The flight controller of a drone needs a lower housing, 2,000 a year. Datum: the middle of the circuit board's top face, with y to the nose and z up.

The board is 28 × 46 × 1.2 mm, with 2.4 mm holes at (−10, 19) and (10, −9). Allow 2 mm for solder joints beneath it. The plugs go onto a pin header on the board, pushed toward the nose; its face is at y = −19.5, and its three rows of solder joints are at y = −18.2, −15.7 and −13.2. A cover 32 × 50 mm outside, with 3 mm corners, meets this part at z = 0. Its two posts press on the board over those holes and accept 2.2 mm thread-forming screws, 9.5 mm long with 4.2 × 1.8 mm heads, from below.

The whole sits on four foam pads, 8 mm square and 3 mm thick, at (±9, −18) and (±9, 11). Nothing may stand proud into the foam. Bolt heads on the deck leave 46 mm of width. Loads are small: plugs pushed in by hand, and vibration.

This is a shallow dish with posts, moulded in ABS with 1° of draft, also on the ribs and the 2.4 mm screw holes, which would drag on the mould if they were straight.

It matches the cover's 32 × 50 mm outline and is 5 mm deep. Walls of 1.5 mm leave 0.5 mm round the board, and 2.3 mm between the board and the floor for solder.

Two posts, 6.6 mm across at the top, rise to the board's underside at its screw holes. The screws clamp board, tray and cover together there, so the board needs no fixings of its own. Each head lies in a well 2 mm deep, just under the surface, so the foam pads sit on a flat floor. The wells fall clear of the pads.

Two screws alone would let the board rock when plugs are pushed in. Two small ribs, 6 × 1.2 mm at the top, support it at (0, −21) and (8, 19). The first stands behind the header's rearmost solder joints: their pads, usually 1.7 mm across, reach y = −19.1, which is 1.3 mm short of the rib's edge at −20.4. Right under the header's face, at y = −19.5, the rib would reach 0.2 mm under the pads.

CAD program (CadQuery, mm):

```python
"""Controller tray."""

import math
import cadquery as cq

DRAFT = 1
FC_W = 32
FC_L = 50
FC_R = 3
FC_WALL = 1.5
FC_SEAM = 5
FC_BOARD_T = 1.2
FC_SCREWS = [(-10, 19), (10, -9)]
REST_Y = -21  # behind the header's rearmost solder pads
BOSS_DRAFT = 0.7


def tan(angle):
    return math.tan(math.radians(angle))


def turned(profile):
    """A solid of revolution about z from its (radius, z) corners."""
    return cq.Workplane("XZ").polyline(profile).close().revolve(360, (0, 0, 0), (0, 1, 0))


def post(d, z0, z1, draft=BOSS_DRAFT):
    """A moulded post or core pin: d across at its tip z1, and growing toward its root z0."""
    return turned([(0, z0), (d / 2 + abs(z1 - z0) * tan(draft), z0), (d / 2, z1), (0, z1)])


def fc_shell(height, inset):
    """The controller's tray or lid as a solid, from the seam at z = 0 to its floor at z = height."""
    outline = (
        cq.Sketch()
        .rect(FC_W - 2 * inset, FC_L - 2 * inset)
        .vertices()
        .fillet(FC_R - inset)
        .reset()
    )
    return (
        cq.Workplane("XY")
        .placeSketch(outline)
        .extrude(height - math.copysign(inset, height), taper=DRAFT)
        .faces(">Z" if height > 0 else "<Z")
        .edges()
        .fillet(2 - inset)
    )


def placed(body, points):
    """Copies of a body at the given (x, y) points."""
    solid = body.val()
    return cq.Workplane("XY").pushPoints(points).eachpoint(lambda loc: solid.moved(loc))


def fc_tray_pins():
    return placed(post(4.5, -FC_SEAM - 1, 2 - FC_SEAM, DRAFT), FC_SCREWS).union(
        placed(post(2.4, -FC_SEAM, 0, DRAFT), FC_SCREWS)
    )


# rests for the board, which widen toward the floor
rest_h = FC_SEAM - 1 - FC_BOARD_T
rest_grow = 2 * rest_h * tan(DRAFT)
rest = (
    cq.Workplane("XY", origin=(0, 0, -FC_BOARD_T))
    .rect(6, 1.2)
    .workplane(offset=-rest_h)
    .rect(6 + rest_grow, 1.2 + rest_grow)
    .loft(ruled=True)
)

tray = (
    fc_shell(-FC_SEAM, 0)
    .cut(fc_shell(-FC_SEAM, FC_WALL))
    .union(placed(post(6.6, 1 - FC_SEAM, -FC_BOARD_T, DRAFT), FC_SCREWS))
    .union(placed(rest, [(0, REST_Y), (8, 19)]))
    .cut(fc_tray_pins())
)

result = tray
```
